We need the piece that joins a ring magnet to the first pinion of a gear train and runs on a fixed pin. Heights are from the top of the thrust washer, which is 4 mm across.

- Magnet: ferrite, 10 outside, 8 bore, from -0.1 to 8.9. Each end has four notches, 2 wide and 1 deep, out to radius 4.5.
- Pin: 1.5 mm up to 2.8, then a cone to 1.0 mm from 3.3 upward.
- Mating wheel: acetal, 32 teeth, module 0.25, 20°, shift -0.05, 8.55 over its long teeth, 5.24 mm from the axis. Its teeth lie from 14.6 to 15.8 and may rise by 0.2. The ratio is 32:9.
- A plate with a 5.4 hole surrounds the hub from 10.1 to 10.7.
- A cover plate lies at 16.6, but may sit 0.27 lower.

It turns at 955 rpm and passes about 0.8 mN m, or up to 1.5 when the output is forced, greased, in damp air up to about 75 °C. Quantity: 2,000,000 a year.

Magnet and pinion must turn as one, and ferrite is too brittle to press onto a hub. I mould the hub in PA6 straight into the ring. The plastic fills the notches at both ends, which carry the torque and hold the ring endways. PA6 also fills the small teeth and runs well on the acetal wheel.

A 0.9 mm sleeve, a web and three ribs join the ring to the bearing tube. The ribs begin 0.2 above the washer, so only the tube's end rubs.

The pinion has nine teeth, shifted by +0.4 to thicken their roots. The neck below is 3.0 across against 2.95 over the tips, so the mould can draw. The bore is 1.55 at the foot and narrows to 1.05; at full width it would leave only 0.14 mm under the tooth roots.

Length is 16.0. That leaves 0.6 to the cover plate: 0.27 for its scatter, about 0.26 for damp and heat (PA6 grows some 1.2 % in air at 80 % humidity, which is 0.19, and 0.07 over 55 K), and 0.07 free.

The part in CadQuery (millimetres):

```python
"""Rotor hub. Moulded into the magnet ring: sleeve, web, ribs, bearing tube and pinion."""

from math import acos, cos, degrees, pi, radians, sin, tan
import cadquery as cq

DRAFT = 1
LEAD_IN = 0.2
CAN_H = 19
CAN_T = 0.7
SEAT_H = 0.4
FOIL_T = 0.1
FRONT_T = 0.8
MAGNET_D, MAGNET_BORE, MAGNET_L = 10, 8, 9
MAGNET_RISE, HUB_RIB_RISE = -0.1, 0.2  # from the hub's thrust face: the ring begins just below it, and the ribs clear the washer
KEYS, KEY_W, KEY_R, KEY_H = 4, 2, 4.5, 1
HUB_D, HUB_WALL, HUB_RIBS, HUB_WEB_H = 3.2, 0.9, 3, 5.5
NECK_D, NECK_H = 3, 10.5  # carries the pinion, and is wider than its tips, so that the mould draws
JOURNAL_D, JOURNAL_L, UPPER_LAND = 1.5, 3, 3
ROTOR_END_PLAY = 0.6  # the cover plate may sit 0.27 lower, and the nylon hub grows with damp and heat
PIN_COLLAR_H = 0.3
WASHER_T = 0.2
PIN_D = 1
PIN_PLAY = 0.05  # pushed apart through all their play, the gears keep a contact ratio of 1.15 or more
PRESSURE_ANGLE = 20
ROTOR_PINION = (0.25, 9, 0.4)
CAN_Z = FOIL_T
FACE_Z = CAN_Z + CAN_H
FRONT_Z = FACE_Z - FRONT_T
PIN_Z = CAN_Z + CAN_T + SEAT_H
ROTOR_Z = PIN_Z + PIN_COLLAR_H + WASHER_T
ROTOR_L = FRONT_Z - ROTOR_END_PLAY - ROTOR_Z


def polar(radius, angle):
    return radius * cos(radians(angle)), radius * sin(radians(angle))


def root_and_tip(gear, addendum=1):
    module, count, shift = gear
    return module * (count / 2 + shift - 1.25), module * (count / 2 + shift + addendum)


def teeth(workplane, gear, addendum=1):
    """Outline of an involute spur gear with rounded roots, a tooth on +x."""
    module, count, shift = gear
    alpha = radians(PRESSURE_ANGLE)
    base = module * count / 2 * cos(alpha)
    root, tip = root_and_tip(gear, addendum)

    def half_angle(r):
        roll = acos(min(base / r, 1))
        return degrees((pi / 2 + 2 * shift * tan(alpha)) / count + tan(alpha) - alpha - tan(roll) + roll)

    clear = root + 0.25 * module
    start = max(base, clear)
    radii = [start + (tip - start) * f for f in (0, 0.15, 0.4, 0.7, 1)]
    foot, pitch = half_angle(start), 360 / count
    outline = workplane.moveTo(*polar(clear, -foot))
    for at in (k * pitch for k in range(count)):
        rising = [polar(r, at - half_angle(r)) for r in radii]
        falling = [polar(r, at + half_angle(r)) for r in reversed(radii)]
        if clear < base:
            outline = outline.lineTo(*rising[0])
        outline = (
            outline.spline(rising[1:], includeCurrent=True)
            .threePointArc(polar(tip, at), falling[0])
            .spline(falling[1:], includeCurrent=True)
        )
        if clear < base:
            outline = outline.lineTo(*polar(clear, at + foot))
        outline = outline.threePointArc(polar(root, at + pitch / 2), polar(clear, at + pitch - foot))
    return outline.close()


def magnet_keys():
    return (
        cq.Sketch()
        .parray(MAGNET_D / 2, 180 / KEYS, 360, KEYS)
        .rect(MAGNET_D, KEY_W)
        .reset()
        .circle(KEY_R, mode="i")
        .clean()
    )


def level_plane(z):
    return cq.Workplane("XY", origin=(0, 0, z))


top, sleeve_r = MAGNET_RISE + MAGNET_L, MAGNET_BORE / 2 - HUB_WALL
hub = level_plane(MAGNET_RISE).circle(MAGNET_BORE / 2).extrude(MAGNET_L)
for level in (MAGNET_RISE, top - KEY_H):
    hub = hub.union(level_plane(level).placeSketch(magnet_keys()).extrude(KEY_H))

pockets = (
    cq.Sketch()
    .circle(sleeve_r)
    .circle(HUB_D / 2, mode="s")
    .parray(MAGNET_D / 2, 0, 360, HUB_RIBS)
    .rect(MAGNET_D, HUB_WALL, mode="s")
    .reset()
)
for level, depth in ((MAGNET_RISE, HUB_WEB_H - MAGNET_RISE), (top, HUB_WEB_H + HUB_WALL - top)):
    hub = hub.cut(level_plane(level).placeSketch(pockets).extrude(depth, taper=DRAFT / 2))
hub = hub.cut(level_plane(MAGNET_RISE).circle(sleeve_r).extrude(HUB_RIB_RISE - MAGNET_RISE, taper=DRAFT / 2))

hub = hub.union(cq.Workplane("XY").circle(NECK_D / 2).extrude(NECK_H))
hub = hub.union(teeth(level_plane(NECK_H), ROTOR_PINION).extrude(ROTOR_L - NECK_H))

low, high = (JOURNAL_D + PIN_PLAY) / 2, (PIN_D + PIN_PLAY) / 2
bore = (
    cq.Workplane("XZ")
    .polyline([(0, 0), (low + LEAD_IN, 0), (low, LEAD_IN), (low, JOURNAL_L), (high, ROTOR_L - UPPER_LAND), (high, ROTOR_L), (0, ROTOR_L)])
    .close()
    .revolve(360, (0, 0, 0), (0, 1, 0))
)

result = hub.cut(bore)
```
